Please design the open cargo tub of an outdoor robot: floor and side walls for 100 kg, crates included. Zero is the middle axle, x rearward; heights are from the frame's top.

It rests on 40 mm cross tubes at x -345, 70, 345 and 540, each with M6 threads 200 either side, and on edge rails centred at 290. The screws at -345 also hold the 5 mm feet of two posts that stand in the tub. Front and rear walls, separate pieces, stand at -545 and 560. A closed compartment ahead needs a floor to -595. Outer skins have inner faces at 328 and tops at 202 up. A clear guard stands on the tub's edge, with M5 screws 306 out, every 200 from -480 to 520.

Fitters must reach an electronics cover below, with screws at x 110, 205, 305 and 405, 81 either side. The hatch over this access has M4 screws at x 110.5, 302.5 and 494.5, 141 out. Rain must drain. 50 a year.

One sheet of 2 mm 5052 makes floor, walls and rims with four folds, so no seam runs along the load. It welds to the end walls and keeps the weight near 6 kg.

The walls' outer faces are 290 either side, above the rails, which leaves 576 mm inside. The rims turn outward to 327.7, just short of the skins, and take pressed-in M5 nuts for the guard. A tongue of the floor, 560 wide, runs forward to -595.

Access needs two openings, 240 wide, from x 100 to 318 and 372 to 505. The 54 mm strip between them lies on the cross tube at 345, so cargo there bears on steel. Their corners have a radius of 35. Six holes round them take nuts for the hatch.

Eight 6.6 mm holes match the frame's threads. Four 12 mm drains sit near the corners.

CAD program (build123d, mm):

```python
"""Bed tub. Heights are from the ground; the frame's top is at 450."""

from build123d import *

BED_Z, RIM_TOP = 450, 652
CROSS_XS = (-345, 70, 345, 540)
BED_BOLT_Y = 200
T, BEND_R = 2, 2  # every body panel: thickness and inside radius
FLOOR_OPENINGS, FLOOR_OPENING_W, FLOOR_OPENING_R = ((100, 318), (372, 505)), 240, 35
FLOOR_HATCH_X = 302.5
FLOOR_BOLT_PITCH = (192, 282)
BED_Y = 330
WALL_Y = 290
BED_FRONT = -545
BED_REAR = 560
BOW_X = -597
DRAIN_D, DRAIN_XS, DRAIN_Y = 12, (-525, 505), 255  # rain leaves the bed at its corners, outboard of the electronics below
GUARD_T = 4
GUARD_Y = 323
GUARD_FOOT_W = 26
GUARD_FOOT_T = 8
GUARD_BOLT_XS = range(-480, 521, 200)
SPACER_FLANGE_T = 1.5
SPACER_L = GUARD_FOOT_T + 0.1
POST_FOOT_T = 5
POST_Z = BED_Z + T + POST_FOOT_T
CLEARANCE = {3: 3.4, 4: 4.5, 5: 5.5, 6: 6.6, 8: 9}
CLINCH = {4: (5.4, 7.9, 2), 5: (6.4, 8.7, 2), 6: (8.7, 11, 4)}  # hole, body, height
UP = Vector(0, 0, 1)
AFT = Vector(1, 0, 0)
SIDES = (-1, 1)
HANGING = (Align.CENTER, Align.CENTER, Align.MAX)


def facing(point, way, across=None):
    """A place at point whose z axis points along way."""
    return Plane(Vector(point), x_dir=across, z_dir=way).location


def outline(plane, corners):
    """A polygon on plane. A third number at a corner is its radius or, if negative, its chamfer."""
    with BuildSketch(plane) as sketch:
        with BuildLine():
            Polyline([c[:2] for c in corners], close=True)
        make_face()
        for u, v, size in (c for c in corners if len(c) > 2):
            corner = sketch.vertices().sort_by_distance((u, v, 0))[0]
            if size > 0:
                fillet(corner, size)
            else:
                chamfer(corner, -size)
    return sketch.sketch


def strip(plane, line, t=T, r=BEND_R):
    """The section of a folded sheet: its metal lies on the left of line."""
    points = [Vector(p) for p in line]
    ways = [(b - a).normalized() for a, b in zip(points, points[1:])]
    near, far = [], []
    for point, a, b in zip(points, [ways[0], *ways], [*ways, ways[-1]]):
        other = point + UP.cross(a + b) * (t / (1 + a.dot(b)))
        turn = a.cross(b).Z
        radii = ((), ()) if abs(turn) < 1e-9 else ((r + t,), (r,)) if turn > 0 else ((r,), (r + t,))
        near.append((point.X, point.Y, *radii[0]))
        far.append((other.X, other.Y, *radii[1]))
    return outline(plane, near + far[::-1])


def drill(places, d, depth=3 * T):
    """Holes from each place down its z axis."""
    with Locations(*places):
        Cylinder(d / 2, depth, align=HANGING, mode=Mode.SUBTRACT)


def block(xs, ys, zs, mode=Mode.ADD):
    """A box between pairs of coordinates."""
    with Locations(tuple(sum(pair) / 2 for pair in (xs, ys, zs))):
        Box(*(abs(b - a) for a, b in (xs, ys, zs)), mode=mode)


def on_level(points, z, way=UP):
    return [facing((x, y, z), way, AFT) for x, y in points]


FLOOR_BOLTS = [(i * FLOOR_BOLT_PITCH[0], s * FLOOR_BOLT_PITCH[1] / 2) for i in (-1, 0, 1) for s in SIDES]
FLOOR_SCREWS = on_level([(FLOOR_HATCH_X + x, y) for x, y in FLOOR_BOLTS], BED_Z + 2 * T)
BED_SCREWS = on_level([(x, s * BED_BOLT_Y) for x in CROSS_XS[1:] for s in SIDES], BED_Z + T)
FOOT_SCREWS = on_level([(CROSS_XS[0], s * BED_BOLT_Y) for s in SIDES], POST_Z)
GUARD_GRIP = SPACER_L + SPACER_FLANGE_T
GUARD_BOLT_Y = GUARD_Y - GUARD_T - GUARD_FOOT_W / 2
GUARD_SCREWS = on_level([(x, s * GUARD_BOLT_Y) for s in SIDES for x in GUARD_BOLT_XS], RIM_TOP + GUARD_GRIP)

rim, wall = BED_Y - T - 0.3, WALL_Y
with BuildPart() as part:
    line = [(-rim, RIM_TOP - T), (-wall, RIM_TOP - T), (-wall, BED_Z), (wall, BED_Z), (wall, RIM_TOP - T), (rim, RIM_TOP - T)]
    extrude(strip(Plane.YZ.offset(BED_FRONT), line), BED_REAR - BED_FRONT)
    block((BOW_X + T, BED_FRONT), (10 - wall, wall - 10), (BED_Z, BED_Z + T))
    drill(BED_SCREWS + FOOT_SCREWS, CLEARANCE[6], POST_FOOT_T + T)
    drill(GUARD_SCREWS, CLINCH[5][0], GUARD_GRIP + T)
    with BuildSketch(Plane.XY.offset(BED_Z)):
        for start, end in FLOOR_OPENINGS:
            with Locations(((start + end) / 2, 0)):
                RectangleRounded(end - start, FLOOR_OPENING_W, FLOOR_OPENING_R)
    extrude(amount=T, mode=Mode.SUBTRACT)
    drill(FLOOR_SCREWS, CLINCH[4][0])
    drill(on_level([(x, s * DRAIN_Y) for x in DRAIN_XS for s in SIDES], BED_Z + T), DRAIN_D)

result = part.part
```
